We need the cross-frame that keeps a small aircraft's fuselage in shape just ahead of its wing joint. 24 a year.

Heights are from the belly datum, widths from the centreline. The plastic shell inside is an oval about 119 mm wide, from height 12 to 155, and narrows slightly toward the tail. A glass tape 25 mm wide and 0.35 mm thick runs along the inside of its top seam.

An aluminium tube, 22 mm high and centred at 95, crosses the full width and is glued to the frame's rear face. On the front face, below height 22.5, a block that takes a 285 N tow is glued on. The avionics tray ends in a tongue 30 x 3 mm, centred at 51.5, which plugs into the frame and loads it with about 15 N. Leads pass within 44 mm of the centreline, between heights 68 and 128; above height 110 they keep within 36 mm. The bay can be damp.

Everything here meets the frame on a flat face, so a flat plate will do. I cut it by laser from 3 mm plywood, which glues well and is light, and seal it against damp.

The outline follows the shell at the plate's smaller face, less a glue line; resin fills the wedge on the other side. A notch 26 mm wide at the top clears the tape.

The large window is 98 x 76 mm with 24 mm corners. It passes all the leads and still leaves about 9 mm of rim on each side, where the cross tube is glued. The tray's tongue gets a slot of 32 x 3.4 mm, so it has 0.2 mm above and below and can be tilted in. A lower window of 60 x 18 mm saves a little weight. It starts at height 26, so the tow block has solid plate behind it.

The part in CadQuery (millimetres):

```python
"""Joiner former."""

import math
from functools import cache
import cadquery as cq

BOND = 0.195
PLY = 3
BODY = [  # y, keel, crest, height of the widest line, half width, half width of the fin, fullness
    (-1128, 28, 658, 66, 2.2, 2, 2.2),
    (-1118, 19, 641, 61, 3.6, 3.1, 2.2),
    (-1100, 14, 611, 57, 6, 5.1, 2.2),
    (-1050, 17, 528, 55, 12.5, 10.3, 2.1),
    (-1000, 19, 444, 55, 17.5, 14.3, 2),
    (-950, 20, 360, 56, 21.5, 16.5, 2),
    (-900, 21, 276, 57, 24.5, 17.5, 2),
    (-850, 22, 193, 58, 27, 18.5, 2),
    (-815, 22, 154, 59, 28.5, 20.5, 2),
    (-780, 23, 134, 60, 30, 24, 2),
    (-730, 23, 118, 61, 31.5, 29, 2),
    (-650, 25, 106, 63, 33.5, 33.5, 2),
    (-550, 25, 108, 66, 37, 37, 2.05),
    (-450, 24, 116, 70, 42, 42, 2.1),
    (-360, 23, 127, 75, 47, 47, 2.15),
    (-270, 20, 142, 80, 53, 53, 2.2),
    (-170, 16, 153, 82, 58, 58, 2.25),
    (-40, 8, 157, 79, 61, 61, 2.3),
    (60, 2, 154, 73, 61, 61, 2.3),
    (140, 0, 145, 67, 58, 58, 2.3),
    (200, 3, 133, 62, 52, 52, 2.3),
    (250, 10, 117, 58, 44, 44, 2.25),
    (300, 19, 94, 54, 33, 33, 2.1),
    (332, 26, 75, 51, 24.5, 24.5, 2),
]
FIN_BLEND = 42
BODY_WALL = 1.12
JOINER_FORMER_Y = -77.9
TAPE = (25, 0.35)
SLED_Z = 50
SLED = 3


def steps(a, b, count):
    return [a + (b - a) * k / count for k in range(count + 1)]


def along(rows, s):
    """The row at station s, on curves that pass through the given rows and never overshoot them."""
    k = max(min(sum(r[0] <= s for r in rows), len(rows) - 1), 1) - 1
    step = rows[k + 1][0] - rows[k][0]
    t, out = (s - rows[k][0]) / step, []
    for c in range(1, len(rows[0])):
        rate = [(rows[i + 1][c] - rows[i][c]) / (rows[i + 1][0] - rows[i][0]) for i in (max(k - 1, 0), k, min(k + 1, len(rows) - 2))]
        p, q = (2 * a * b / (a + b) * step if a * b > 0 else 0 for a, b in zip(rate, rate[1:]))
        out.append((1 + 2 * t) * (1 - t) ** 2 * rows[k][c] + t * (1 - t) ** 2 * p + t * t * (3 - 2 * t) * rows[k + 1][c] + t * t * (t - 1) * q)
    return out


def body_form(y, t):
    keel, crest, mid, wide, fin, n = along(BODY, y)
    v = -math.cos(math.pi * t)
    share = (mid - keel) / (crest - keel)
    z = keel + (crest - keel) * (1 + v) / 2 * (2 * share) ** ((1 - v) / 2)
    v = (z - mid) / (crest - mid if z > mid else mid - keel)
    return z, max(1 - abs(v) ** n, 0) ** (1 / n) * (fin + (wide - fin) * math.exp(-((max(z - mid, 0) / FIN_BLEND) ** 2)))


def sunk(form, s, t, depth):
    """The point that lies depth under the form's surface, in the plane of station s."""
    (u, h), (u0, h0), (u1, h1) = form(s, t), form(s, max(t - 0.001, 0)), form(s, min(t + 0.001, 1))
    if not depth:
        return u, h
    size = math.copysign(math.hypot(u1 - u0, h1 - h0), form(s, 1)[0] - form(s, 0)[0])
    nu, nh = (h1 - h0) / size, (u0 - u1) / size
    (ua, ha), (ub, hb) = form(s - 0.5, t), form(s + 0.5, t)
    depth *= min(math.hypot(1, (ub - ua) * nu + (hb - ha) * nh), 2.2)
    return u + depth * nu, h + depth * nh


def turning(test, a, b):
    """Where test turns true, between a (false) and b (true)."""
    for _ in range(24):
        a, b = (a, (a + b) / 2) if test((a + b) / 2) else ((a + b) / 2, b)
    return b


@cache
def span_of(form, s, depth):
    """The part of a section that still stands over the parting plane at that depth."""
    above = lambda t: sunk(form, s, t, depth)[1] > -1e-6
    ts = [k / 50 for k in range(51) if above(k / 50)]
    return ts[0] and turning(above, ts[0] - 0.02, ts[0]), 1 if ts[-1] == 1 else turning(above, ts[-1] + 0.02, ts[-1])


def curve(form, s, depth=0, count=28):
    a, b = span_of(form, s, depth)
    return [(u, h if h > 0.001 else 0) for u, h in (sunk(form, s, t, depth) for t in steps(a, b, count))]


BODY_IN = BODY_WALL + BOND


def keel_at(y):
    return along(BODY, y)[0]


def about(middle, size):
    return middle - size / 2, middle + size / 2


def oblong(x, y, radius=0):
    """A block as thick as the plywood, with round corners."""
    body = cq.Workplane("XY", origin=(sum(x) / 2, sum(y) / 2, 0)).box(x[1] - x[0], y[1] - y[0], PLY)
    return body.edges("|Z").fillet(radius) if radius else body


def body_section(y, depth):
    """The fuselage at y, less that depth all round, as thick as the plywood; seen from behind."""
    points = [(x, z) for z, x in curve(body_form, y, depth)]
    return (
        cq.Workplane("XY")
        .workplane(offset=-PLY / 2)
        .spline(points)
        .spline([(-x, z) for x, z in points[-2::-1]], includeCurrent=True)
        .close()
        .extrude(PLY)
    )


def former(y, windows, depth=BODY_IN, taped=()):
    """It fits the inside of the fuselage on its smaller face; resin fills the wedge. taped: it is notched for the tape on the crest (1) or the keel (-1)."""
    station = min(about(y, PLY), key=lambda face: along(BODY, face)[1] - keel_at(face))
    part = body_section(station, depth)
    for side in taped:
        seam = along(BODY, station)[1] if side > 0 else keel_at(station)
        notch = oblong(about(0, TAPE[0] + 1), about(seam, 2 * TAPE[0]))
        part = part.cut(notch.cut(body_section(station, depth + TAPE[1] + 0.05)))
    for window in windows:
        part = part.cut(window)
    return part


tongue = oblong(about(0, 32), about(SLED_Z + SLED / 2, SLED + 0.4))

result = former(JOINER_FORMER_Y, [oblong((-49, 49), (58, 134), 24), oblong((-30, 30), (26, 44), 8), tongue], taped=[1])
```
